Floor of a lab robot's electronics cabinet; 20 a year. Positions (x, y) from its middle, in mm.

- Panels around it: 916 × 676 inside.
- It lies on a steel frame. M8 screws pass at x -370, -100, 119, 141, 359, 381, y ±298.
- Corner posts above: M8 at x ±448, y ±280 and ±310.
- Trim hanging below: M5 at x -450.5, 420, 445, y ±329; heads flush.
- Units, each on four M5 screws (middle; screw offsets):
  - two 12 kg controllers, 460 × 230 (-160, ±150; ±238, ±107)
  - computer (290, -170; ±93, ±87)
  - converter (190, 170) and safety controller (330, 170), both ±53, ±72
  - router (340, 7; ±48, ±67)
  - fuse block (128, 0; ±26, ±62)
- A cable bundle, 50 × 130, rises at (200, 0).
- Units are fitted from above only.

With this many holes in one plane, the floor is a flat plate: 6061, laser cut, then drilled and tapped in a jig. At 915 × 675 mm it has 0.5 mm to the panels all round.

Units are fitted from above, so their screws need threads in the plate, not nuts below. That sets the thickness: 6 mm gives M5 seven turns. It also takes the trim screws' countersinks, which are 3.2 mm deep. The M8 holes are plain, since those screws clamp the plate against solid neighbours.

Under each controller the plate is cut away, 420 × 190 mm, leaving a 20 mm ledge under the case's edge. The two windows save 2.6 kg (2 × 420 × 190 × 6 mm³ of aluminium). The cables rise through a 60 × 150 mm slot with round ends. As drawn, its rims are square and bare, and would chafe the cables as the robot drives. Both rims must be rounded to a 2 mm radius all round, and left smooth, before the cables go in. Rubber edging has no room: the computer's foot reaches to the slot's end, and would stand on the edging's lip.

The model, in CadQuery:

```python
"""Cabinet floor."""

import cadquery as cq

LENGTH = 920
WIDTH = 680
PANEL_T = 2
ROOM_X, ROOM_Y = LENGTH / 2 - PANEL_T, WIDTH / 2 - PANEL_T
FLOOR_T = 6
CABINET_POST = (20, 50)
POST_BOLTS = 30
BEAM_X = (130, 370)
ARM_POST_BOLTS = 22
CABINET_POST_Y = 295
BAND_Y = 320
BAND_TUBE = 40
BAND_TUBE_Y = BAND_Y - PANEL_T - BAND_TUBE / 2
BAND_BOLTS = (-370, -100)
CORNER_POST = 15
CORNER_Y = 329
GUSSET_SCREWS = (420, 445)
CABLE_HOLE = 60
RISER_HOLE_AT = (200, 0)
UNITS = {
    "Arm controller": ((460, 230), [(-160, -150), (-160, 150)]),
    "Computer": ((170, 190), [(290, -170)]),
    "Converter": ((90, 160), [(190, 170)]),
    "Safety controller": ((90, 160), [(330, 170)]),
    "Router": ((80, 150), [(340, 7)]),
    "Fuse block": ((36, 140), [(128, 0)]),
}
UNIT_FOOT = 16
UNIT_LEDGE = 20
UNIT_THREAD = 5
CLEARANCE = {5: 5.5, 8: 9}
SCREW_HEAD = 11.2
SUNK = 0.3  # countersunk heads lie this far under the face
SIDES = (-1, 1)


def corners_of(long, wide, middle=(0, 0)):
    x, y = middle
    return [(x + a * long / 2, y + b * wide / 2) for a in SIDES for b in SIDES]


CABINET_POSTS = corners_of(2 * ROOM_X - CABINET_POST[0], 2 * CABINET_POST_Y)
ARM_POST_SPOTS = [(x + a * ARM_POST_BOLTS / 2, b * BAND_TUBE_Y) for x in BEAM_X for a in SIDES for b in SIDES]
BAND_BOLT_SPOTS = [(x, s * BAND_TUBE_Y) for x in BAND_BOLTS for s in SIDES]
CORNER_POST_X = (CORNER_POST - LENGTH) / 2 + PANEL_T


def unit_feet(name):
    (long, wide), spots = UNITS[name]
    return [p for spot in spots for p in corners_of(long + UNIT_FOOT, wide - UNIT_FOOT, spot)]


def unit_windows(name):
    """The plate is open under a large unit."""
    (long, wide), spots = UNITS[name]
    return (
        cq.Workplane("XY")
        .pushPoints(spots)
        .box(long - 2 * UNIT_LEDGE, wide - 2 * UNIT_LEDGE, FLOOR_T, centered=(True, True, False))
        .edges("|Z")
        .fillet(UNIT_LEDGE)
    )


FLOOR_POST_BOLTS = [(x, y + s * POST_BOLTS / 2) for x, y in CABINET_POSTS for s in SIDES]
FLOOR_TRIM_BOLTS = [(x, s * CORNER_Y) for x in (CORNER_POST_X, *GUSSET_SCREWS) for s in SIDES]
UNIT_THREADS = [p for name in UNITS for p in unit_feet(name)]

floor = (
    cq.Workplane("XY")
    .box(2 * ROOM_X - 1, 2 * ROOM_Y - 1, FLOOR_T, centered=(True, True, False))
    .edges("|Z")
    .fillet(3)
    .cut(unit_windows("Arm controller"))
)

result = (
    floor.faces(">Z")
    .workplane(origin=(0, 0, FLOOR_T))
    .pushPoints([RISER_HOLE_AT])
    .slot2D(2.5 * CABLE_HOLE, CABLE_HOLE, 90)
    .cutThruAll()
    .pushPoints(FLOOR_POST_BOLTS + BAND_BOLT_SPOTS + ARM_POST_SPOTS)
    .hole(CLEARANCE[8])
    .pushPoints(FLOOR_TRIM_BOLTS)
    .cskHole(CLEARANCE[5], SCREW_HEAD + 2 * SUNK, 90)
    .pushPoints(UNIT_THREADS)
    .hole(UNIT_THREAD)
)
```
